Wanted: a holder for the action camera on a crash-prone quadcopter, 400 a year. The camera drops in from above without tools and must not leave in flight, where it pulls with up to 10 N.

Datum is the holder's pivot; x runs along the lens, y left, z up.
- Camera: 62 wide, 44.6 high, 25 deep, with 5 mm corners and its edges rounded by 1 mm, centred at x 24, its underside at z -1.8. Its lens cover stays on: 34 x 37.5 with 10 mm corners, 9.5 proud, centred at y -13.3, z 23.5.
- Right side: a button at x 24.6, z 11.2. Left side: a port at mid-height.
- Mount: 5 mm knurled standoffs across the craft at (0, 0), 20 long, and (33, -7), 24 long. The cage sides fill y ±10 to ±12 at the first, and reach into the front lug at the flattest tilt; 2 mm links lie on the ends of the second.
- Tilt ends at 50° on a 5 mm cross post, 6.2 ahead of the pivot and 7.5 below it in the craft's level axes, and at 20° on another, 28.1 ahead and level with it. The links' lower ends are screwed to that one, under 5.5 mm heads.
- Propellers: 127 across, centred 44.2 ahead of the pivot and 89.6 to each side in the same axes, their tips 3 below it.

Top loading with the lens cover on makes this a cup with an open slot down its front wall. It is printed in PETG, which needs no mould at 400 a year. The side walls are 1.8 mm and the pocket has 0.2 mm play a side.

A 28 x 20 mm foam pad behind the camera, squeezed from 3 to 2.1 mm, should press it forward with about 20 N, twice the flight load; this is to be tested. A leaf 17 mm wide and 2 mm thick hooks 1.8 mm over the top, 0.8 mm of it past the rounded edge. Over its 31 mm length, opening strains it by 3 x 2 x 1.8 / (2 x 31²) = 0.6%, and a thumb tab moves it.

Printing the cup on its right side lets the leaf bend within its layers and stands the lattice holes upright.

The lugs are drilled 4.9 mm, so the standoffs press in, and are slotted for cage and links with 0.4 mm play. A heel meets the cross post at 50°, and the belly meets the links' post at 20°. Windows open to button and port.

The model, in FreeCAD:

```python
"""Camera sleeve. A cup, which takes the camera from above with its lens cover on."""

import FreeCAD as App
import Part
from FreeCAD import Vector
from math import acos, atan2, cos, degrees, hypot, radians, sin, tan

M3_HEAD, PRINT_PLAY = 5.5, 0.3
CAGE_T = 2
CAGE_Y = 10
CAGE_OUT = CAGE_Y + CAGE_T
UPPER_POST = (30, 31)
SLEEVE_PIVOT = (23.8, 38.5)
PILOT_PIVOT = (58, 24.5)
PILOT_STOP_REACH = 12
STANDOFF_D = 5
BAR_T = 2
PILOT_RANGE = (0, 75)
PILOT_LENS_D = 14
SLEEVE_RANGE = (20, 50)
SLEEVE_REAR, SLEEVE_FRONT, SLEEVE_BOTTOM, SLEEVE_TOP, SLEEVE_W = 6, 42.8, -3.6, 44.8, 66
SLEEVE_WALL, SLEEVE_PLAY, SLEEVE_BEVEL, SLEEVE_EDGE, LENS_RIM, SLOT_PLAY = 1.8, 0.2, 1.1, 0.5, 1.2, 0.4
ACTION_DEPTH = 25
ACTION_W = 62
ACTION_H = 44.6
ACTION_R = 5
ACTION_X = 24
ACTION_REAR, ACTION_FRONT, ACTION_FLOOR = ACTION_X - ACTION_DEPTH / 2, ACTION_X + ACTION_DEPTH / 2, SLEEVE_BOTTOM + SLEEVE_WALL
ACTION_Z, ACTION_TOP = ACTION_FLOOR + ACTION_H / 2, ACTION_FLOOR + ACTION_H
POCKET_REAR, POCKET_W = ACTION_REAR - 2 * SLEEVE_PLAY, ACTION_W + 2 * SLEEVE_PLAY
THIN_REAR, BUMPER_Z, CROWN_X, CROWN_R = POCKET_REAR - 1.5, (24, 39.1), 21.5, 25  # the rear wall is thin below its latticed bumper
LENS_W = 34
LENS_H = 37.5
LENS_R = 10
LENS_Y = -13.3
LENS_Z = 23.5
SIDE_BUTTON = (24.6, 11.2)
BUTTON_WINDOW = (10.4, 9, 1.8)
BUTTON_BEVEL = 0.6
PORT_WINDOW, THUMB_NOTCH_W, THUMB_NOTCH_Z = (15, 26, 4), 26, 33
LUG, LUG_R, LUG_W, LUG_FLARE, LUG_BORE = (33, -7), 4.5, 34.4, 4, STANDOFF_D - 0.1
LATTICE_PITCH, LATTICE_R, LATTICE_ROUND = 6.9, 2.4, 0.35
FRONT_LATTICE, BUMPER_LATTICE = (13, 41.3, (39.3, 40.6)), (4, 35.8, (8.2, 9))  # count, z of the top cell, x of the two columns
HEEL_L, HEEL_R, HEEL_ROOT_R = 11, 1.6, 3.5
FOAM_SIZE, FOAM_T, FOAM_Z, FOAM_SQUEEZE = (28, 20), 3, 20, 0.3
FOAM_SEAT = ACTION_REAR - FOAM_T * (1 - FOAM_SQUEEZE)
LEAF_Y, LEAF_W, LEAF_T, LEAF_ROOT, LEAF_SLIT, HOOK_REACH, HOOK_RAMP, THUMB_TAB = 14, 17, 2, 10, 2, 1.8, 30, 6
SIDES = (-1, 1)

XY = App.Placement()
XZ = App.Placement(Vector(0, 0, 0), App.Rotation(Vector(1, 0, 0), 90))  # its normal is -y
YZ = App.Placement(Vector(0, 0, 0), App.Rotation(Vector(1, 1, 1), 120))


def polar(r, angle, about=(0, 0)):
    return about[0] + r * cos(radians(angle)), about[1] + r * sin(radians(angle))


def belt(*circles):
    """The face inside a belt laid anticlockwise round circles (x, y, r); it passes inside those with a negative r."""
    pairs = list(zip(circles, circles[1:] + circles[:1]))
    normals = [degrees(atan2(b[1] - a[1], b[0] - a[0]) - acos((a[2] - b[2]) / hypot(b[0] - a[0], b[1] - a[1]))) for a, b in pairs]
    edges = []
    for (a, b), before, after in zip(pairs, normals[-1:] + normals, normals):
        turn = (after - before) % 360 if a[2] > 0 else -((before - after) % 360)
        edges.append(Part.Arc(*(Vector(*polar(a[2], before + turn * f, a), 0) for f in (0, 0.5, 1))).toShape())
        edges.append(Part.makeLine(Vector(*polar(a[2], after, a), 0), Vector(*polar(b[2], after, b), 0)))
    return Part.Face(Part.Wire(edges))


def rounded_rectangle(x, y, w, h, r):
    """A rectangle with rounded corners, centred on x and y."""
    dx, dy = w / 2 - r, h / 2 - r
    return belt((x - dx, y - dy, r), (x + dx, y - dy, r), (x + dx, y + dy, r), (x - dx, y + dy, r))


def prism(face, plane, start, end):
    """A face drawn on a plane, extruded between two heights along the plane's normal."""
    solid = face.translated(Vector(0, 0, start)).extrude(Vector(0, 0, end - start))
    return solid.transformed(plane.toMatrix())


BAR_FOOT = polar(  # a cross post, x and z on the craft, set by the tilt of a second camera below; the links are screwed to it
    (PILOT_LENS_D + STANDOFF_D) / 2, PILOT_RANGE[1] + 90, polar(PILOT_STOP_REACH, PILOT_RANGE[1], PILOT_PIVOT))


def sleeve_lugs():
    """Both lugs, joined along the belly and up the back. They flare out into the floor and the rear wall."""
    post, far, sunk = (UPPER_POST[0] - SLEEVE_PIVOT[0], UPPER_POST[1] - SLEEVE_PIVOT[1]), SLEEVE_W / 2, 0.2
    profile = belt(
        (0, 0, LUG_R), *((x, SLEEVE_BOTTOM - 9.9, -10) for x in (8, 20)), (*LUG, LUG_R), (LUG[0] + 6.6, LUG[1] - 0.1, -2),
        (SLEEVE_FRONT - 2, SLEEVE_BOTTOM + 2, 1), *((x, BUMPER_Z[1] - 1, 1) for x in (POCKET_REAR, SLEEVE_REAR + 1)), (SLEEVE_REAR - 10, 14.5, -10))
    lugs = prism(profile, XZ, -LUG_W / 2 - LUG_FLARE, LUG_W / 2 + LUG_FLARE)
    for plane, reach, centres in ((YZ, SLEEVE_FRONT, [(side * (LUG_W / 2 + far), SLEEVE_BOTTOM + sunk - far) for side in SIDES]),
                                  (XY, BUMPER_Z[0], [(THIN_REAR + sunk - far, side * (LUG_W / 2 + far)) for side in SIDES])):
        for centre in centres:
            lugs = lugs.cut(prism(rounded_rectangle(*centre, 2 * far, 2 * far, LUG_FLARE), plane, -reach, reach))
    for x, inner, outer in ((0, CAGE_Y, CAGE_OUT), (LUG[0], CAGE_Y, CAGE_OUT + BAR_T)):
        length, width, height = LUG[0], outer - inner + 2 * SLOT_PLAY, 5.6 * LUG_R
        for side in SIDES:
            corner = Vector(x - length / 2, side * (inner + outer) / 2 - width / 2, -LUG_R - height / 2)
            lugs = lugs.cut(Part.makeBox(length, width, height, corner))
    # a heel meets the cross post at the steepest tilt
    flank = atan2(post[1], post[0]) + acos((HEEL_ROOT_R + STANDOFF_D / 2) / hypot(*post))
    heel = belt((0, 0, HEEL_ROOT_R), (*polar(HEEL_L, degrees(flank - acos((HEEL_ROOT_R - HEEL_R) / HEEL_L)) - SLEEVE_RANGE[1]), HEEL_R))
    return lugs.fuse(prism(heel, XZ, 2 - CAGE_Y, CAGE_Y - 2)).removeSplitter()


def sleeve_leaf():
    """The catch, seen from the side: a leaf with a rounded root, a square hook under a ramp, and a tab for the thumb."""
    inner, hook_z = ACTION_FRONT + SLEEVE_PLAY, ACTION_TOP + SLEEVE_PLAY
    outer, nose, reach = inner + LEAF_T, hook_z + 0.6, HOOK_REACH + SLEEVE_PLAY
    foot, neck = Vector(outer + LEAF_T, LEAF_ROOT, 0), Vector(outer, LEAF_ROOT + LEAF_T, 0)
    root = Part.Arc(foot, Vector(*polar(LEAF_T, 225, (outer + LEAF_T, LEAF_ROOT + LEAF_T)), 0), neck).toShape()
    outline = Part.makePolygon([
        neck, Vector(outer, hook_z + THUMB_TAB, 0), Vector(inner, hook_z + THUMB_TAB, 0),
        Vector(inner, nose + reach / tan(radians(HOOK_RAMP)), 0), Vector(inner - reach, nose, 0),
        Vector(inner - reach, hook_z, 0), Vector(inner, hook_z, 0), Vector(inner, LEAF_ROOT, 0), foot])
    return Part.Face(Part.Wire([root, *outline.Edges]))


def sleeve_lattice(count, top, columns):
    """Open triangles, which point fore and aft in turn."""
    cell = belt(*((*polar(LATTICE_R - 2 * LATTICE_ROUND, 120 * k), LATTICE_ROUND) for k in range(3)))
    cells = []
    for k in range(count):
        turned = cell.rotated(Vector(0, 0, 0), Vector(0, 0, 1), 180 * (k % 2))
        placed = turned.translated(Vector(columns[k % 2], top - k * LATTICE_PITCH / 2, 0))
        cells.append(prism(placed, XZ, -SLEEVE_W / 2, SLEEVE_W / 2))
    return cells


near, mouth = SLEEVE_W / 2, 2 * SLEEVE_TOP
slot_w, slot_r, slot_foot = LENS_W + 2 * SLOT_PLAY, LENS_R + SLOT_PLAY, LENS_Z - LENS_H / 2 - SLOT_PLAY
recess_w = LEAF_Y + LEAF_W / 2 + LEAF_SLIT - LENS_Y
lugs, leaf, front_cells, bumper_cells = sleeve_lugs(), sleeve_leaf(), sleeve_lattice(*FRONT_LATTICE), sleeve_lattice(*BUMPER_LATTICE)

sleeve = prism(belt(
    (THIN_REAR + 1, SLEEVE_BOTTOM + 1, 1), (SLEEVE_FRONT - 2, SLEEVE_BOTTOM + 2, 2), (SLEEVE_FRONT - 1, SLEEVE_TOP - 1, 1),
    (CROWN_X, SLEEVE_TOP - CROWN_R, CROWN_R), (SLEEVE_REAR + 1, BUMPER_Z[1], 1), (SLEEVE_REAR + 3, BUMPER_Z[0], 3),
    (THIN_REAR - 4, BUMPER_Z[0] - 8, -4)), XZ, -near, near)
sleeve = sleeve.makeChamfer(SLEEVE_EDGE, [edge for edge in sleeve.Edges if abs(abs(edge.CenterOfMass.y) - near) < 1e-4])
sleeve = sleeve.cut(bumper_cells)
sleeve = sleeve.fuse(lugs).removeSplitter()
sleeve = sleeve.cut(front_cells)

# the wall is solid round the foot of the lens slot, and under the leaf
sleeve = sleeve.fuse(Part.makeBox(
    SLEEVE_FRONT - ACTION_FRONT, slot_w / 2 + LENS_RIM + recess_w, slot_r + LENS_RIM,
    Vector(ACTION_FRONT, LENS_Y - slot_w / 2 - LENS_RIM, slot_foot - LENS_RIM))).removeSplitter()

# bevelled lower edges keep 3 mm from the propellers at the flattest tilt
for side in SIDES:
    corners = [Vector(*polar(SLEEVE_BEVEL, 90 * k, (side * SLEEVE_W / 2, SLEEVE_BOTTOM)), 0) for k in range(4)]
    sleeve = sleeve.cut(prism(Part.Face(Part.makePolygon(corners + corners[:1])), YZ, 0, SLEEVE_FRONT))

# the pocket
sleeve = sleeve.cut(prism(rounded_rectangle(0, ACTION_FLOOR + mouth / 2, POCKET_W, mouth, ACTION_R), YZ, POCKET_REAR, ACTION_FRONT))

# a slot for the lens, and room for the leaf
sleeve = sleeve.cut(prism(
    rounded_rectangle(LENS_Y, slot_foot + mouth / 2, slot_w, mouth, slot_r), YZ, ACTION_FRONT, ACTION_FRONT + SLEEVE_FRONT))
sleeve = sleeve.cut(Part.makeBox(SLEEVE_FRONT, recess_w, mouth, Vector(ACTION_FRONT, LENS_Y, LEAF_ROOT)))
sleeve = sleeve.fuse(prism(leaf, XZ, -LEAF_Y - LEAF_W / 2, -LEAF_Y + LEAF_W / 2)).removeSplitter()

# the foam pad's seat
seat_w, seat_h = (side + 2 * PRINT_PLAY for side in FOAM_SIZE)
sleeve = sleeve.cut(Part.makeBox(POCKET_REAR - FOAM_SEAT, seat_w, seat_h, Vector(FOAM_SEAT, -seat_w / 2, FOAM_Z - seat_h / 2)))

# the camera is lifted out between this notch and its lens cover
sleeve = sleeve.cut(prism(rounded_rectangle(0, THUMB_NOTCH_Z + mouth / 2, THUMB_NOTCH_W, mouth, ACTION_R), YZ, 0, POCKET_REAR))

sleeve = sleeve.cut(prism(rounded_rectangle(*SIDE_BUTTON, *BUTTON_WINDOW), XZ, near - SLEEVE_WALL, near)).removeSplitter()
rim = [edge for edge in sleeve.Edges if abs(edge.CenterOfMass.y + near) < 1e-4
       and hypot(edge.CenterOfMass.x - SIDE_BUTTON[0], edge.CenterOfMass.z - SIDE_BUTTON[1]) < BUTTON_WINDOW[0]]
sleeve = sleeve.makeChamfer(BUTTON_BEVEL, rim)

# a window for the camera's port
sleeve = sleeve.cut(prism(rounded_rectangle(ACTION_X, ACTION_Z, *PORT_WINDOW), XZ, -near, SLEEVE_WALL - near))

# knurled standoffs are pressed in, and the screws clamp these
for x, z in ((0, 0), LUG):
    sleeve = sleeve.cut(Part.makeCylinder(LUG_BORE / 2, 2 * CAGE_OUT, Vector(x, -CAGE_OUT, z), Vector(0, 1, 0)))

# the ears guard the screw heads, and clear the heads of the links' lower screws at the flattest tilt
link_screw = App.Rotation(Vector(0, 0, 1), -SLEEVE_RANGE[0]).multVec(Vector(*BAR_FOOT, 0) - Vector(*SLEEVE_PIVOT, 0))
for side in SIDES:
    for x, z in ((0, 0), LUG, (link_screw.x, link_screw.y)):
        sleeve = sleeve.cut(Part.makeCylinder((M3_HEAD + PRINT_PLAY) / 2, LUG_W / 2, Vector(x, side * CAGE_OUT, z), Vector(0, side, 0)))

result = sleeve.removeSplitter()
Part.show(result)
```
